This part joins a servo to a lower stage body; we need 300 a year. Origin: the screw's axis at the body's rear face; x to the right seen from the front, z up.

- The rear face reaches from z = −14 to 20.5 and from x = −40 to 60. It has a 26 mm bore on the axis for a 25 mm coupling. An assembly hole, 5 mm wide, at x = −23.5, z = 11 must end up covered.
- The motor has a 60 mm square flange, 6 thick, a pilot 50 mm in diameter and 3 long, four M4 clearance holes on a 70 mm circle and a shaft 11 × 30.
- The coupling's motor hub lies 12 to 23 mm inside the rear face, and the shaft should fill it.

The motor weighs 0.93 kg and gives up to 1.9 N·m. It must sit concentric with the screw and come off without disturbing that alignment.

The motor's bolts lie 24.75 mm above and below the axis, beyond the body at both top and bottom. A plate is therefore needed, with two sets of screws: one into the body, one for the motor.

A thickness of 7 mm puts the shaft's end exactly at the inner end of the coupling's hub. The plate is 61 mm square with 5 mm corner chamfers, and it covers the assembly hole.

The pilot recess is 50.02 mm in diameter and 3.2 deep. Its floor holds four countersunk M4 screws at x = ±17, z = ±8.5, whose heads vanish under the motor's pilot. They lie midway between the 26 mm bore and the recess wall, with 1.5 mm of land on each side. Two 3 mm dowel holes at x = ±19 keep the plate in place when the motor is changed. The motor's own M4 threads go right through.

It is milled from 6061-T6, with recess and dowel holes in one set-up, as these decide concentricity.

The model, in FreeCAD:

```python
"""Motor plate."""

from math import cos, radians

import FreeCAD as App
import Part
from FreeCAD import Vector


def grid(xs, ys):
    return [(x, y) for x in xs for y in ys]


def both(value, about=0):
    return (about - value, about + value)


CLEARANCE = {2: 2.4, 2.5: 2.9, 3: 3.4, 4: 4.5, 6: 6.6}
SUNK_HEAD = {2: (4.48, 1.3), 2.5: (5.6, 1.5), 4: (8.96, 2.5)}  # ISO 10642: head diameter, key
DOWEL_SLIP = 3.03
LEAD_IN, EDGE_BREAK = 0.4, 0.3
PASSAGE_D = 26
PLATE, PLATE_T, PLATE_CORNER = 61, 7, 5
PILOT_DEPTH = 3.2
PILOT_BORE = 50.02
BOLT_OFFSET = 70 / 2 * cos(radians(45))
MOTOR_BOLTS = grid(both(BOLT_OFFSET), both(BOLT_OFFSET))
PLATE_SCREWS = grid(both(17), both(8.5))
PLATE_DOWELS = grid(both(19), [0])


def front(y, places):
    """Places (x, z) on a face that looks away from the motor."""
    return [(Vector(x, y, z), Vector(0, 1, 0)) for x, z in places]


def rear(y, places):
    """Places (x, z) on a face that looks toward the motor."""
    return [(Vector(x, y, z), Vector(0, -1, 0)) for x, z in places]


def hole(shape, places, d, depth, lead_in=0):
    for point, inward in places:
        shape = shape.cut(Part.makeCylinder(d / 2, depth, point, inward))
        if lead_in:
            shape = shape.cut(Part.makeCone(d / 2 + lead_in, d / 2, lead_in, point, inward))
    return shape


def countersunk(shape, places, size, d, depth):
    return hole(shape, places, d, depth, lead_in=(SUNK_HEAD[size][0] - d) / 2)


plate = Part.makeBox(PLATE, PLATE_T, PLATE, Vector(-PLATE / 2, 0, -PLATE / 2))
corners = [e for e in plate.Edges if abs(e.Length - PLATE_T) < 1e-6]
plate = plate.makeChamfer(PLATE_CORNER, corners)

pilot = rear(PLATE_T, [(0, 0)])
plate = hole(plate, pilot, PILOT_BORE, PILOT_DEPTH, LEAD_IN)
plate = hole(plate, pilot, PASSAGE_D, PLATE_T)
plate = hole(plate, front(0, MOTOR_BOLTS), 4, PLATE_T, EDGE_BREAK)
plate = countersunk(plate, rear(PLATE_T - PILOT_DEPTH, PLATE_SCREWS), 4, CLEARANCE[4], PLATE_T)
plate = hole(plate, front(0, PLATE_DOWELS), DOWEL_SLIP, PLATE_T, EDGE_BREAK)

result = plate.removeSplitter()
Part.show(result)
```
